Design the top cover for the rear two thirds of an indoor delivery robot. Heights count from the floor, and y runs rearward from the drive axle. At y −115 it continues a front cover that is 440 wide and 1,200 high there, with R35 upper edges. A rubber strip 20 wide and 2 thick, stuck under that cover's rim, reaches under this one and seals the joint. Its lower edge follows a level seam at z 1,141, above flat side panels 440 apart over their outsides and above a door whose rear face is at y 410 with R40 corners. The door swings out under it. Four posts of 20 mm diameter, bonded to its underside and screwed to the frame from below, end at z 1,197, at x ±130 and y −60 and 270. Nothing is carried on top, but a hand presses with 30 N when it is wiped with disinfectant. 200 are needed each year.

Rounded along three sides and at two corners, this can't be folded from sheet. Vacuum forming in 3 mm ABS needs one simple tool, which suits 200 a year, and the trimmed shell is painted.

The tool releases downward, so the sides lean in by 1.2°. The upper edge has R35 to carry on the line of the front cover. Both the front and the lower edge are trimmed half a millimetre short of their seams, which leaves an even 1 mm joint to the covers and free passage for the door.

The 3 mm wall fills the space between the posts' ends and the 1,200 mm top. The posts are 260 mm apart across the robot and 330 mm along it. A 30 N hand midway on the longer span bends a 100 mm wide strip with 30 × 0.33/4 = 2.5 N m; on 100 × 3²/6 = 150 mm³ that is 16.5 MPa, under half of the 40 MPa or so at which ABS yields. How far the top gives in the middle of all four is to be tested.

The part in FreeCAD (millimetres):

```python
"""Roof."""

from math import radians, tan

import FreeCAD as App
import Part
from FreeCAD import Vector

HALF_W = 220
REAR = 410
ROOF = 1200
SHELL_T = 3
SEAM = 1
DRAFT = 1.2  # the least that lets a formed shell off its tool
REAR_R = 40
EDGE_R = 35
SEAM_Y = -115
ROOF_SEAM_Z = 1141


def lean(height):
    return height * tan(radians(DRAFT))


TOOL_RUN = 20  # the tools run on past each trim line


def rounded_rectangle(x, front, rear, r, z):
    """A wire from -x to x and from front to rear, at height z."""
    up = Vector(0, 0, 1)
    return Part.Wire([
        Part.makeLine(Vector(-x + r, front, z), Vector(x - r, front, z)),
        Part.makeCircle(r, Vector(x - r, front + r, z), up, 270, 360),
        Part.makeLine(Vector(x, front + r, z), Vector(x, rear - r, z)),
        Part.makeCircle(r, Vector(x - r, rear - r, z), up, 0, 90),
        Part.makeLine(Vector(x - r, rear, z), Vector(-x + r, rear, z)),
        Part.makeCircle(r, Vector(-x + r, rear - r, z), up, 90, 180),
        Part.makeLine(Vector(-x, rear - r, z), Vector(-x, front + r, z)),
        Part.makeCircle(r, Vector(-x + r, front + r, z), up, 180, 270),
    ])


def roof_form(inset):
    bottom, top = ROOF_SEAM_Z - TOOL_RUN, ROOF - inset
    front, flare = SEAM_Y - REAR_R - TOOL_RUN, lean(TOOL_RUN) + SEAM / 2 - inset
    profiles = []
    for z in (bottom, top):
        grow = flare - lean(z - bottom)
        profiles.append(
            rounded_rectangle(HALF_W + grow, front - grow, REAR + grow, REAR_R + grow, z)
        )
    form = Part.makeLoft(profiles, True, True)
    top_edges = [e for e in form.Edges if e.CenterOfMass.z > top - 0.01]
    return form.makeFillet(EDGE_R - inset, top_edges)


roof = roof_form(0).cut(roof_form(SHELL_T))
trim = Part.makeBox(
    4 * HALF_W, 2 * REAR, ROOF,
    Vector(-2 * HALF_W, SEAM_Y + SEAM / 2, ROOF_SEAM_Z + SEAM / 2),
)
roof = roof.common(trim)

result = roof
Part.show(result)
```
